- One of a pair that carries instruments over the open well of a survey boat; 300 a year.
- It spans the 234.6 mm between two crossbars, 12.7 mm high, and is welded to both. Datum: mid-span, on the rail's outer edge, 85 mm from the boat's centreline.
- A mast's mounting block sits on top, 68 mm ahead of the datum and 17 mm inboard. Its 1/4-20 screw comes up from below and must stay put while a hand nut is turned.
- Or a heavy instrument sits there instead, on plain 1/4 in bolts at ±54 mm, also 17 mm inboard.
- Loads per rail: 14.4 N m from a hand on the mast, or 56 N of instrument.
- The same item should fit port and starboard. Wet, fresh or brackish.

An angle gives a flat shelf for the instruments and an upright leg for stiffness, and it is a stock section: 25.4 × 12.7 × 3.2 mm in 6063-T6, which welds to the crossbars.

The mast governs. If the rail took the whole 14.4 N m at a hole, it would see 14,400 / 122 mm³ = 118 MPa against 170, twist not counted. That hole is well away from the softened welds. The heavy instrument gives only 14 MPa.

The mast's holes are tapped, so its screws can be locked in as studs and a nut worked with one hand. The screw's head, under the shelf, takes the pull. The instrument's holes are plain, 6.8 mm.

Both pairs lie evenly about mid-span, at ±68 and ±54 mm, so the rail turned end for end fits the other side.

CAD program (FreeCAD, mm):

```python
"""Rail. Angle along x, its heel on the axis; tapped 1/4-20 UNC for the mast block's screws."""

import FreeCAD as App
import Part
from FreeCAD import Vector

SIDES = (-1, 1)  # toward the rail's two ends
BAR_PITCH = 260
UNC = 6.35
UNC_HOLE = 6.8
WELL_X = BAR_PITCH / 2
BAR = (25.4, 12.7, 1.6)  # width, height, wall
RAIL = (25.4, 12.7, 3.2)
RAIL_LENGTH, RAIL_Y, STUD_Y = BAR_PITCH - BAR[0], 85, 68
MOUNT_X = 54  # a large profiler's four holes, from the well's axis
MAST_X = 62


def rail_holes(x):
    return [(s * x, RAIL_Y - STUD_Y) for s in SIDES]


width, height, wall = RAIL
start = Vector(-RAIL_LENGTH / 2, 0, 0)
rail = Part.makeBox(RAIL_LENGTH, width, wall, start)
rail = rail.fuse(Part.makeBox(RAIL_LENGTH, wall, height, start)).removeSplitter()
for x, y in rail_holes(WELL_X - MAST_X):
    rail = rail.cut(Part.makeCylinder(UNC / 2, wall + 2, Vector(x, y, -1)))
for x, y in rail_holes(MOUNT_X):
    rail = rail.cut(Part.makeCylinder(UNC_HOLE / 2, wall + 2, Vector(x, y, -1)))

result = rail
Part.show(result)
```
